- Guides one end of a steering rack that slides in an aluminium housing. Two in each vehicle, so 200 a year.
- Datum: the housing's end face. The seat is 26.00 mm in diameter and 20 mm deep, followed by a 23 mm bore.
- The rack is a ground steel bar of 21.9 mm, with hardened teeth cut into one side at a pitch of 6.3 mm. From about 14 mm of travel on, the teeth slide through the bush.
- Travel is 62 mm each way at up to 75 mm/s. It ends where the socket of the tie rod's ball joint, with a flat face of 26 mm, meets the bush flush with the housing's end. The housing's own mouth is chamfered to 27 mm, so the bush takes the stop. The steering drive can press there with 4.7 kN.
- The tie rod's slant presses the bar sideways with at most 0.5 kN at each bush.
- Grease is kept in by a bellows. The bush has to stay put without screws, and should need no machining once fitted.

Load is light: 500 N over 22 × 20 mm is 1.1 MPa, and the sliding is slow. The teeth are what rule out a soft liner, since their edges would scrape it. Phosphor bronze stands them and runs well on hardened steel with grease.

The bush uses the full 20 mm of the seat. That spans three tooth pitches, so the bar always rests on several crests and cannot drop into a gap. It also backs the bush against the seat's floor when the socket meets its outer end. The two touch between 23 and 25.5 mm in diameter, on 94 mm², so 4.7 kN gives 50 MPa, which the bronze and the cast aluminium both bear.

It is turned from bar to 26.07 mm outside, which gives 0.07 mm of grip in the housing. Pressing it in closes the bore by most of that amount. The bore is therefore turned to 22.00 mm, 0.1 mm over the bar, and should end with a few hundredths of running clearance without reaming. Chamfers of 0.3 mm at all edges help it start straight and keep the mouth from catching a tooth.

The model, in CadQuery:

```python
"""Rack bush."""

import cadquery as cq

RACK_D = 21.9
RACK_BUSH_D, RACK_BUSH_LENGTH = 26, 20
edge = 0.3

result = (
    cq.Workplane("XY")
    .circle((RACK_BUSH_D + 0.07) / 2)
    .circle((RACK_D + 0.1) / 2)
    .extrude(RACK_BUSH_LENGTH)
    .faces("|Z")
    .edges()
    .chamfer(edge)
)
```
